Your part is the upper surface of a plug-on wing panel, left side, for a 2.9 kg aircraft.

Datum: the leading edge at the panel's root, y outward, x forward. The section is NACA 4412 with a trailing edge 1.6 mm thick. The chord is 172 mm at the root and 121 mm at y = 504, where the leading edge lies 9 mm further back.

A foam core backs the upper face from y = 18 to a tip rib, up to about 91% of the chord; filled glue closes the rest, and the outer part of the spars' channels. A root rib backs the first 3 mm. From there to the foam only its bosses do, at x = -44 to -67 and x = -95 to -115; ahead of, between and behind them lie three empty pockets, 15 mm wide along y. A lower skin meets yours at the chord plane. A latch is screwed to a 7 mm round boss that rises from the root rib to the surface at x = -62, y = 12.

At 4 g the panel lifts 34 N. It gets gripped by hands, laid on grass and left in the sun. The outer face should be smooth, since it sets the drag. 200 a year.

With foam or filled glue behind nearly all of it, the skin needn't be stiff on its own. It has to give a true outer face, resist fingers and stones, and stay light. Polycarbonate sheet is tough enough. Forming it in a hollow tool puts the accurate face outside, where the air is.

The wall is 0.35 mm. Over about 0.076 m² that weighs 0.076 × 0.35 × 1.2 = 0.032 kg, or 32 g. The lift is 34 N on 0.074 m², about 460 Pa, which the bonded foam supports without letting the sheet buckle. Over the root rib's pockets the sheet spans 15 mm alone: 460 Pa bends it by less than 0.01 mm there, but it gives under a thumb, so as drawn it fails to resist fingers there. The foam core must run on to the root rib, notched round the bosses, so that it backs the sheet there too; the skin itself stays as it is.

The skin reaches down to 0.09 mm above the chord plane at both edges, so it meets the lower skin in a thin glue line. At the trailing edge a short lip turns down to the seam. One 7.5 mm hole clears the latch's boss by 0.25 mm all round. The edges are trimmed after forming, and the skin is then painted against the sun.

CAD program (CadQuery, mm):

```python
"""Left upper skin."""

import math
import cadquery as cq

SEAM = 0.09  # half the glue line between formed edges
SKIN = 0.35
CAMBER, CAMBER_AT, THICKNESS = 0.04, 0.4, 0.12
TRAILING_HALF = 0.8  # half thickness of the trailing edge
JOINT_CHORD = 172
TIP_CHORD = 121
TIP_SWEEP = 9
PANEL = 504  # length of an outer panel's skins
LATCH_X = -62
LATCH_SCREW = 12
BOSS_HOLE = 7.5


def steps(first, last, count):
    return [first + (last - first) * k / count for k in range(count + 1)]


def aerofoil(chord, inset=0.0):
    """Points (x, z) from the leading edge to the trailing edge, on the upper face of the wing, that far inside it."""
    def point(u):
        camber = CAMBER * (1 - ((u - CAMBER_AT) / (CAMBER_AT if u < CAMBER_AT else 1 - CAMBER_AT)) ** 2)
        half = 5 * THICKNESS * (0.2969 * math.sqrt(u) - 0.126 * u - 0.3516 * u**2 + 0.2843 * u**3 - 0.1036 * u**4)
        return cq.Vector(-chord * u, chord * (camber + half) + TRAILING_HALF * u)

    points = [(-inset, 0)]
    for u in (s * s for s in steps(0, math.sqrt(1 - inset / chord), 16)[1:]):
        way = (point(u) - point(u - 1e-5)).normalized()
        inside = point(u) + cq.Vector(-way.y, way.x) * inset
        points.append((inside.x, inside.y))
    return points


def end_tangents(points):
    return [cq.Vector(-0.02, 1) * math.dist(*points[:2]), cq.Vector(*points[-1]) - cq.Vector(*points[-2])]


def skin_section(y):
    """The skin's section at y, down to the chord plane."""
    lead, chord = outer_chord(y)
    outer, inner = aerofoil(chord), aerofoil(chord, SKIN)
    outer_start, outer_end = end_tangents(outer)
    inner_start, inner_end = end_tangents(inner)
    return (
        cq.Workplane("XZ", origin=(lead, y, 0))
        .spline(outer, tangents=[outer_start, outer_end], parameters=list(range(len(outer))), scale=False)
        .lineTo(outer[-1][0], 0)
        .lineTo(inner[-1][0], 0)
        .lineTo(*inner[-1])
        .spline(inner[::-1], tangents=[inner_end * -1, inner_start * -1], parameters=list(range(len(inner))), scale=False)
        .close()
        .val()
    )


def outer_chord(y):
    """Leading edge and chord of an outer panel, y from its root."""
    return -TIP_SWEEP * y / PANEL, JOINT_CHORD + (TIP_CHORD - JOINT_CHORD) * y / PANEL


skin = cq.Workplane(obj=cq.Solid.makeLoft([skin_section(y) for y in (SEAM, PANEL)], True))

below_seam = cq.Workplane("XY", origin=(0, 0, SEAM)).rect(3 * JOINT_CHORD, 3 * PANEL).extrude(-10)
latch_hole = cq.Workplane("XY").center(LATCH_X, LATCH_SCREW).circle(BOSS_HOLE / 2).extrude(25)

result = skin.cut(below_seam).cut(latch_hole)
```
